- Links the right lower arm of a buggy's front suspension to the steering spindle.
- Datum: steering axis at wheel-axle height; x rearward, y outward, z up along the steering axis.
- Spindle: a fork whose ears face each other at z = ±8.65. From each ear a plain 2 mm pin reaches to z = ±4.0.
- Spindle's inner wall at y = 3.8. A 4.7 mm screw head on the wheel axis reaches in to y = 2.4 and swings with the spindle.
- Lock: the spindle's steering arm, z = ±2.2, runs to (10, −6) and must be stopped at about 31° round this axis, which is 29° seen from above. A ball cup above its end begins at z = 4.7.
- Lower arm: two 2 mm pins along x at y = −3.5, z = −6, from ears 10.7 mm apart.
- Camber link: ball stud with a 4 mm long M2 thread, upright at (−4, −7.5), seated at z = 5.2.
- Load: 30 N up at the wheel, 9 mm outboard.
- 20,000 a year, plus as many mirrored for the left.

The block fills the spindle's fork: 17 mm high, with 0.15 mm of play at each ear. Blind 2.1 mm holes, 4.8 mm deep, take the steering pins. The wheel load tips the spindle by 30 × 9 = 270 Nmm; pins bearing about 12.5 mm apart take 22 N each, around 2.5 MPa on the plastic.

PA6-GF30 runs on steel pins without bushes. The body is 4.4 mm thick and parts across its middle, while slides core the pin and stud holes.

The outer face is notched back to y = 0.7 beside the wheel axis, so that the screw head clears when the spindle turns. A barrel 10.4 mm long carries the lower pivot.

The lug for the camber stud continues to the rear as far as x = 2.85, where the steering arm meets it at full lock. There its top is lowered to z = 3.2, so it passes under the ball cup.

The part in CadQuery (millimetres):

```python
"""Right caster block."""

import math
import cadquery as cq

DRAFT = 1
PILOT = 1.7
KING = cq.Vector(11.5, 67.5, 6)  # king pin axis at axle height
FRONT_PIN = cq.Vector(0, 10.5, 0)
FRONT_ARM = 53.5
CASTER_PIN = FRONT_PIN + cq.Vector(KING.x, FRONT_ARM, 0) - KING
CASTER_HALF, CASTER_BARREL = 8.5, 5.2
CASTER_STUD = cq.Vector(-4, -7.5, 5.2)
LOCK_LUG = 2.85
STUD_LUG = 4.4
KING_TIP = 4.5
PIN_BORE = 2.1


def pad(sketch, height, x=0, y=0, z=0, draft=DRAFT):
    """Extrudes a sketch along X; it narrows toward the end by the draft."""
    return cq.Workplane("YZ", origin=(x, y, z)).placeSketch(sketch).extrude(height, taper=draft)


def block(width, height, corner):
    return cq.Sketch().rect(width, height).vertices().fillet(corner)


h, y, z = CASTER_HALF, CASTER_STUD.y, CASTER_STUD.z
half = 2.2  # of the slab's thickness

# the upright, and the shelf that carries the stud lug
upright = (
    cq.Sketch()
    .polygon([(2.4, h), (-2.6, h), (-5.9, 2.45), (-5.9, -h), (2.4, -h), (2.4, h)])
    .vertices(cq.selectors.NearestToPointSelector((-2.6, h, 0)))
    .fillet(1)
    .reset()
    .vertices(cq.selectors.NearestToPointSelector((-5.9, -h, 0)))
    .fillet(2.2)
    .reset()
)
shelf = cq.Sketch().polygon([(y, z), (y, z - STUD_LUG), (-4.3, -6.8), (-1, z), (y, z)])

# the notch for the screw head widens toward the slab's faces
flare = half * math.tan(math.radians(DRAFT))
notch = pad(block(4.3 + 2 * flare, 5.6 + 2 * flare, 0.8 + flare), half, x=-half, y=0.7 + 4.3 / 2)

slab = pad(upright, half).union(pad(shelf, half)).cut(notch.mirror("YZ"))
part = slab.union(slab.mirror("YZ"))

# behind, the lug stops the steering arm, and passes under its ball cup
stud_lug = pad(block(5.4, STUD_LUG, 0.6), 2.5 - CASTER_STUD.x, y=y, z=z - STUD_LUG / 2, draft=0.5)
lock_lug = pad(block(5.4, STUD_LUG - 2, 0.6), LOCK_LUG, y=y, z=z - STUD_LUG / 2 - 1, draft=0.5)
part = part.union(stud_lug.mirror("YZ")).union(lock_lug)

barrel = pad(cq.Sketch().circle(4.6 / 2), CASTER_BARREL, y=CASTER_PIN.y, z=CASTER_PIN.z)
part = part.union(barrel).union(barrel.mirror("YZ"))

# bores for the stud, the king pins and the caster pin
stud_bore = (
    cq.Workplane("XY", origin=(CASTER_STUD.x, y, z - STUD_LUG))
    .circle(PILOT / 2)
    .extrude(STUD_LUG + 0.1)
)
king_depth = KING_TIP + 0.3
king_bore = (
    cq.Workplane("XY", origin=(0, 0, h - king_depth))
    .circle(PIN_BORE / 2)
    .extrude(king_depth + 0.1)
)
pin_bore = (
    cq.Workplane("YZ", origin=(0, CASTER_PIN.y, CASTER_PIN.z))
    .circle(PIN_BORE / 2)
    .extrude(CASTER_BARREL + 0.1, both=True)
)

result = part.cut(stud_bore).cut(king_bore).cut(king_bore.mirror("XY")).cut(pin_bore)
```
